When the power fails, a 4 mm pin drops beside a motor shaft and must catch this wheel, which holds the shaft through a slip clutch. The wheel turns on a 24.94 mm journal. On one face it bears on a hub flange of 31 mm diameter; on the other, two nested disc springs with an outside diameter of 39.6 mm press near their rim with 220 N. The clutch slips at 0.9 N·m. The pin stands 24.5 mm from the axis. Measured from the flange's face, its tip waits 0.7 mm outside and drops to 2.3 mm inside. Motor windings begin 3.5 mm inside that face, and the bore around the wheel is 68.6 mm. In this bore a sleeve with the motor's leads passes the wheel, 28 mm from the axis at its nearest. The shaft may be turning at 3,000 rpm, and behind a 120:1 gear the joint may sink by no more than 1°. Make 8,000 a year.

One degree at the joint is 120° at the motor, so three arms bring one to the pin within that turn if the joint stands still. At the pin's radius they stand 51 mm apart. Arm and pin together take 10 mm of that, which leaves the falling pin a wide gap.

But the clutch then slips, so the wheel as drawn misses the 1°. A still joint that carries the gear's rated 52 N·m gains 52 × 0.0175 = 0.91 J in that first degree. Gear friction aside, the clutch holds 0.9 × 120 = 108 N·m at the joint and needs another 0.91 / (108 − 52) = 0.016 rad, or 0.9°. Before it is made, the wheel must get six arms: they halve the total of 1.9° to just under 1°, and still leave the pin a gap of 16 mm. From 3,000 rpm even that fails. The gap then passes in 2 ms, and to cross the wheel in that time the 4 g pin would need a spring of about 4 N, as much as its solenoid pulls at its peak; so it may skip over the arms. Where it does catch, the rotor's 6 × 10⁻⁵ kg·m² alone slips on by about 3.3 rad, or 1.6° at the joint. So motors and brakes also need a reserve of power for 0.35 s, in which the motors stop the joint before the pin drops. From 150°/s the joint still turns by 150 × 0.35 / 2 = 26° on the way. The 1° from full speed therefore stays missed, and whoever set it must decide whether it may count from standstill.

The body is a disc of 43.6 mm: the spring's rim gets a full seat, and the pin clears the disc by 0.7 mm. The arms are 6 mm wide and reach 27 mm from the axis, just past the pin's outer side and 1 mm short of the leads' sleeve. At 2 mm thick, the wheel is crossed completely by the dropped pin and stays 1.5 mm from the windings.

When the clutch slips, the pin pushes with 0.9 / 0.0245 = 37 N, which such short arms carry easily. The first blow at 3,000 rpm is far harder, because the clutch does not soften the wheel's own 5.2 × 10⁻⁶ kg·m², or 6.0 × 10⁻⁶ with six arms. The latter bring 0.30 J onto one arm; stopped within 0.1 mm, that is a mean of 3,000 N. Whether arm and pin survive this is open, and drops at full speed must show it. A flat star of one thickness suits pressing and sintering in steel at this number. The 25 mm bore is then reamed, and both faces are ground, because the clutch's friction depends on them.

The part in OpenSCAD (millimetres):

```openscad
// Large star wheel. The face of the hub's flange, from which the brief measures, lies at z = 65; the windings lie below.

$fn = 192;

// axes 1 to 4
clutch = 12.5;
wheel = 27;
pin = 24.5;
motor_top = 67;

WHEEL_THICK = 2;
WHEEL_UNDER = 2;
WHEEL_ARM = 6;
PIN_R = 2;

corner_r = 1.2;
eps = 0.01;

low = motor_top - WHEEL_UNDER - WHEEL_THICK;

module arm() {
    offset(r = corner_r) offset(delta = -corner_r)
        translate([0, -WHEEL_ARM / 2])
            square([wheel, WHEEL_ARM]);
}

// Three short arms, between which the brake's pin drops.
module star_shape() {
    offset(r = -corner_r) offset(delta = corner_r)
        union() {
            circle(r = pin - PIN_R - 0.7);
            for (a = [60, 180, 300])
                rotate(a) arm();
        }
}

translate([0, 0, low])
    difference() {
        linear_extrude(height = WHEEL_THICK) star_shape();
        translate([0, 0, -eps])
            cylinder(r = clutch, h = WHEEL_THICK + 2 * eps);
    }
```
